A glazed cabinet door, 796 mm high and 18 mm thick, needs its upright on the opening side. Two rails 45 mm high meet it, at the top and the bottom; each has a tenon 5.8 mm thick and 37 mm high, flush with the door's end and centred in its thickness, that reaches 23 mm past the edge of the glass opening. Over the same 37 mm of height, the back 12 mm of the rail's thickness runs on 8 mm past that edge, as a shoulder that fills the end of a rebate in the upright. The glass is 4 mm thick, with an 8 x 8 mm bead behind, and overlaps the opening by 6.5 mm. The door has no knob: a fingertip must open it against 4 N at this edge. When shut, its back stands 3 mm off the case. Beside the lower 368 mm a flap leaves only a 3 mm gap; above that the edge is free to the hand. Two 8 mm rubber bumpers will be stuck on the back. Make 800 a year, to match teak furniture.

With no knob allowed, the grip has to be cut into the edge itself. I rout a cove of 8 mm radius, 5 mm deep, along the outer edge. It breaks out through the back face and leaves a front lip 5.6 mm thick. With the 3 mm gap to the case, a fingertip has about 15 mm to get behind the lip. The cove runs the full length, so it is one straight pass and the part can be used either way up, on either door.

The stile is solid teak, 45 x 18 mm. That leaves room for the cove, the bumpers and a rebate 8 mm wide and 12 deep, which gives the glass 1.5 mm of play. The mortises are open at the ends, 6 mm wide and 23.5 deep, so the tenons have a little space for glue. The front outer edge is rounded to 3 mm for the hand.

The model, in CadQuery:

```python
"""Closing stile."""

import cadquery as cq

LEFT, RIGHT = -1, 1
T = 18
GLAZED_H = 796
FRAME = 45
FRAME_R = 3
REBATE_W = 8
REBATE_D = 12
TENON_T = 6
MORTISE_DEEP = 23.5
GRIP_R, GRIP_DEEP, GRIP_Y = 8, 5, -5  # finger cove behind the closing stile's edge


def stile():
    body = (
        cq.Workplane("XY", origin=(0, -T, 0))
        .box(FRAME, T, GLAZED_H, centered=(False, False, True))
        .edges("|Z and >X and <Y")
        .fillet(FRAME_R)
    )
    rebate = cq.Workplane("XY", origin=(0, -REBATE_D, 0)).box(
        REBATE_W, REBATE_D, GLAZED_H, centered=(False, False, True)
    )
    mortises = (  # open mortises
        cq.Workplane("YZ")
        .pushPoints([(-T / 2, s * GLAZED_H / 2) for s in (LEFT, RIGHT)])
        .slot2D(2 * (FRAME - REBATE_W) + TENON_T, TENON_T, 90)
        .extrude(MORTISE_DEEP)
    )
    return body.cut(rebate).cut(mortises)


cove = (
    cq.Workplane("XY")
    .center(FRAME + GRIP_R - GRIP_DEEP, GRIP_Y)
    .circle(GRIP_R)
    .extrude(GLAZED_H / 2 + GRIP_R, both=True)
)

result = stile().cut(cove)
```
